This is the top cover over a cleaning robot's bag and water tank, opened by hand. Datum: the hinge axis, with f forward of it and h above it.

The frame round it has an opening 224 wide, from f 5 to f 210, with 38 mm corners. The frame's rear edge passes over the hinge down to h 2, so the lid must reach the axis from below. The deck under the lid is at h 2 and has open-topped hinge cradles, 3.8 wide, spanning 32 mm each side of the middle. Two slots 24.6 wide, centred 16.5 either side, run back through it from f 16.5; above them the frame's edge is notched 25 wide, up to h 3.8. A deck bridge over the slots, with its underside at h 3, f 14.6 to 16.5, is there to stop the open lid past upright.

A foam ring 4.5 thick, about 189 × 180, seals the wells and needs a squeeze of 1 to 1.5 mm. Deck magnets 8 × 3, flush with the deck, sit at f 151, 102 either side. A lid switch at f 91, 103 to the left, wants a 6 × 3 magnet.

Sliding mould faces must lean 3 degrees. Yearly: 10,000.

The hinge is hidden behind the frame's edge, so two hooked arms go down through the deck, pass under that edge and rise to 3.5 mm pivots. The pivots drop into the cradles, and no separate pin is needed. The arms are 24 mm wide at the deck and narrow below it at 3 degrees a side, which lets the mould close round the hooks. Their tails meet the bridge at 100 degrees, so the lid stays open. The arms' rear faces start 0.2 mm behind the plate's edge and lean forward as they rise, to end 0.02 mm behind the skirt's lower edge. Started level with the plate's edge, they would lie up to 0.18 mm in front of the skirt's, which would catch the mould part that draws up out of the hooks.

ABS, injection moulded, forms plate, arms and magnet seats in one. The plate is 218 × 194 mm with a 2.8 mm skin, a short skirt and four low ribs. It leaves 3 mm at the sides and rear, and 8 mm in front for a fingertip.

Its underside is 3.2 mm above the deck, which squeezes the 4.5 mm foam by 1.3 mm. Ring-shaped seats hold two 8 mm magnets about 0.2 mm above those in the deck, and the 6 mm one for the switch.

The part in build123d (millimetres):

```python
"""Lid. The flat white cover of bag and tank. Two hooked arms reach under the frame's edge to the pivots; their tails stop the open lid under the deck's bridge.
x runs to the left, y to the rear and z up. The hinge axis lies at y 183, z 192, so f = 183 - y and h = z - 192."""

import math
from build123d import *

DRAFT = 0.6
SHUT_OFF = 3  # the lean of an edge along which the halves of a mould meet
BOND = 0.1
SIDES = (1, -1)  # left, right
BODY_REAR = 190
LID_Z = 200
LID = (-109, 109, -19, 175, 36)
LID_UNDER_Z = LID_Z - 2.8
HINGE_X, HINGE_Y, HINGE_Z, HINGE_W, HINGE_PIN, LID_OPENS = 16.5, 183, 192, 24, 3.5, 100
HINGE_END = HINGE_X + HINGE_W / 2 + HINGE_PIN
TAIL_Z = 175.7
STOP_Z = 195
LID_MAGNETS, LID_MAGNET_D, MAGNET_D = [(s * 102, 32) for s in SIDES], 8, 6
DECK_Z = 194
POT = (-89.5, 89.5, -10, 160, 20)
LID_SENSOR = (103, 92)


def slope(angle):
    return math.tan(math.radians(angle))


def rect(u0, u1, v0, v1, r=0, grow=0):
    """A rectangle between limits, with corner radius r."""
    with BuildSketch(mode=Mode.PRIVATE) as sketch:
        with Locations(((u0 + u1) / 2, (v0 + v1) / 2)):
            if r:
                RectangleRounded(u1 - u0 + 2 * grow, v1 - v0 + 2 * grow, r + grow)
            else:
                Rectangle(u1 - u0 + 2 * grow, v1 - v0 + 2 * grow)
    return sketch.sketch


def poly(*corners):
    """A polygon through corners (u, v) or (u, v, radius)."""
    points = [c[:2] for c in corners]
    turn = sum(a[0] * b[1] - a[1] * b[0] for a, b in zip(points, points[1:] + points[:1]))
    with BuildSketch(mode=Mode.PRIVATE) as sketch:
        Polygon(*(points if turn > 0 else points[::-1]), align=None)
        for u, v, r in (c for c in corners if len(c) == 3 and c[2]):
            fillet(sketch.vertices().sort_by_distance((u, v, 0))[0], r)
    return sketch.sketch


def discs(d, spots=((0, 0),)):
    with BuildSketch(mode=Mode.PRIVATE) as sketch:
        with Locations(*spots):
            Circle(d / 2)
    return sketch.sketch


ALONG_X = Plane.YZ  # sketch in y and z
ALONG_Y = Plane.XZ  # sketch in x and z


def prism(sketch, start, end, draft=DRAFT, on=Plane.XY):
    """The sketch drawn from start to end along the world axis that is square to the plane, narrowing by the draft."""
    way = sum(on.z_dir)
    solids = []
    for face in sketch.faces():
        face = face if face.normal_at().Z > 0 else -face
        solid = extrude(face, abs(end - start), taper=draft, mode=Mode.PRIVATE).solid()
        solids.append(on.offset(start * way).location * (solid if (end - start) * way > 0 else solid.mirror(Plane.XY)))
    return Part(solids)


def pad(sketch, start, end, draft=DRAFT, on=Plane.XY):
    add(prism(sketch, start, end, draft, on))


def pocket(sketch, start, end, draft=DRAFT, on=Plane.XY):
    add(prism(sketch, start, end, draft, on), mode=Mode.SUBTRACT)


def holes(spots, d, start, end, on=Plane.XY):
    pocket(discs(d, spots), start, end, 0, on)


def rim_at(builder, axis, value):
    return builder.edges().filter_by_position(axis, value - 0.01, value + 0.01)


def arm_wedges():
    """Both arms of the lid seen from behind: they are HINGE_W wide at the deck, and narrow downward"""
    half = lambda z: HINGE_W / 2 + (z - DECK_Z) * slope(SHUT_OFF)
    corners = [(-1, TAIL_Z - 1), (1, TAIL_Z - 1), (1, LID_Z), (-1, LID_Z)]
    return prism(Sketch() + [poly(*[(s * HINGE_X + k * half(z), z) for k, z in corners]) for s in SIDES], POT[3], BODY_REAR + 10, 0, ALONG_Y)


rear, low, r, opens = LID[3], 179.6, HINGE_PIN / 2, math.radians(LID_OPENS)
stop_face = lambda z: (HINGE_Y + ((z - HINGE_Z) * math.cos(opens) + HINGE_Z - STOP_Z) / math.sin(opens), z)
with BuildPart() as part:
    pad(rect(*LID), DECK_Z + 2, LID_Z, 1)
    fillet(rim_at(part, Axis.Z, LID_Z), 1.8)
    pocket(rect(*LID, -1.8), DECK_Z + 2, LID_UNDER_Z, 0)
    # ribs, magnet seats and hinge arms
    pad(Sketch() + [rect(x - 0.6, x + 0.6, 5, 145) for x in (-75, -25, 25, 75)], LID_UNDER_Z + 0.5, LID_UNDER_Z - 1.6, 0)
    for spots, d in ((LID_MAGNETS, LID_MAGNET_D), ([LID_SENSOR], MAGNET_D)):
        pad(discs(d + 2.6, spots), LID_UNDER_Z + 0.5, DECK_Z + 0.6, 0)
        holes(spots, d + BOND, DECK_Z, LID_UNDER_Z)
    arm = poly((rear - 3.5, LID_UNDER_Z + 0.5), (rear - 3.2, low, 7), stop_face(low), stop_face(TAIL_Z), (HINGE_Y + r, TAIL_Z), (HINGE_Y + r + 0.1, 183), (HINGE_Y + r, HINGE_Z),
               (HINGE_Y - r, HINGE_Z), (HINGE_Y - r - 0.1, 183, 2), (rear + 0.2, 183, 3.5), (rear, LID_UNDER_Z + 0.5))  # behind the skirt's lower edge, which the mould part in the hooks passes as it draws up
    add(prism(arm, -HINGE_END, HINGE_END, 0, ALONG_X) & arm_wedges())
    pad(discs(HINGE_PIN, [(HINGE_Y, HINGE_Z)]), -HINGE_END, HINGE_END, 0, ALONG_X)

result = part.part
```
